An air shower blows dust off a person through nozzles that are aimed by hand. This is the piece that turns and forms the jet. The datum is its centre of rotation, 38 mm behind the wall's face.

- Two plastic ring seats touch it on a 70 mm sphere, from 9 to 10 mm in front of the centre and the same behind. The front seat is fixed. The rear one is sprung forward with 24 N and follows the sphere's actual size.
- It must turn at least 20° every way without leaving its seats.
- A plate 16 mm behind the centre has a 70 mm hole.
- In front, the wall is dished round it. The dish's floor is 0.8 mm thick, lies 10 mm in front of the centre and has a 68 mm hole; its mouth at the wall's face is about 135 mm wide.
- With filters due for a change, each nozzle gets an estimated 41 m³/h at 240 Pa. The jet must still reach 18 m/s.
- It has to be gripped from the chamber, but may stand no more than 30 mm out of the wall.
- It is wiped with alcohol.
- Yearly need: 2,400.

The jet's speed sets the bore. At 41 m³/h, or 0.0114 m³/s, a 27 mm bore of 0.000573 m² gives 20 m/s, and that speed takes 0.6 × 20² = 240 Pa, which is what the nozzle has.

The body is a hollow 70 mm ball drawn out into a cone and a short plain throat. The throat ends 50 mm from the centre, so 12 mm stands out of the wall for fingers to hold.

The seats reach 16.6° from the ball's equator. With 22.5° of swivel they need a true sphere up to 39.1°. The sphere runs to 39.5° in front and 40° behind. Just past 22.5° the cone meets the front seat and stops the ball. The rear is open 52 mm wide, so the air narrows gradually toward the bore.

It is spun from 0.8 mm stainless 304 and polished, which suits alcohol and sliding seats. The middle is wider than either end, so the spinning former has to come apart. The tip is spun closed and opened on the lathe.

The part in CadQuery (millimetres):

```python
"""Nozzle ball. A hollow ball, drawn out to a cone that blends into a plain throat; the cone meets the front seat at the end of the swivel."""

import math
import cadquery as cq

NOZZLE_BORE = 27
NOZZLE_T = 0.8
BALL_R = 35
SPOUT_H = 50
THROAT_L, THROAT_R = 4, 8
SPOUT_ROOT, BALL_MOUTH = 50.5, 50  # degrees from the axis


def polar(r, angle):
    return r * math.cos(math.radians(angle)), r * math.sin(math.radians(angle))


root = polar(BALL_R, SPOUT_ROOT - 90)
taper = math.atan2(root[0] - NOZZLE_BORE / 2 - NOZZLE_T, root[1] + SPOUT_H - THROAT_L)


def throat_bend(depth):
    """Ends of the arc between throat and cone, at a depth below the outer skin."""
    throat = NOZZLE_BORE / 2 + NOZZLE_T - depth
    z = THROAT_L - SPOUT_H + depth * math.tan(taper / 2)
    x_root, z_root = polar(BALL_R - depth, SPOUT_ROOT - 90)
    angle = math.atan2(x_root - throat, z_root - z)
    t = (THROAT_R + depth) * math.tan(angle / 2)
    return (throat, z - t), (throat + t * math.sin(angle), z + t * math.cos(angle))


inner_r = BALL_R - NOZZLE_T
inner_low, inner_high = throat_bend(NOZZLE_T)
outer_low, outer_high = throat_bend(0)

result = (
    cq.Workplane("XZ")
    .moveTo(NOZZLE_BORE / 2, -SPOUT_H)
    .lineTo(*inner_low)
    .tangentArcPoint(inner_high, relative=False)
    .lineTo(*polar(inner_r, SPOUT_ROOT - 90))
    .threePointArc((inner_r, 0), polar(inner_r, 90 - BALL_MOUTH))
    .lineTo(*polar(BALL_R, 90 - BALL_MOUTH))
    .threePointArc((BALL_R, 0), root)
    .lineTo(*outer_high)
    .tangentArcPoint(outer_low, relative=False)
    .lineTo(NOZZLE_BORE / 2 + NOZZLE_T, -SPOUT_H)
    .close()
    .revolve(360, (0, 0, 0), (0, 1, 0))
)
```
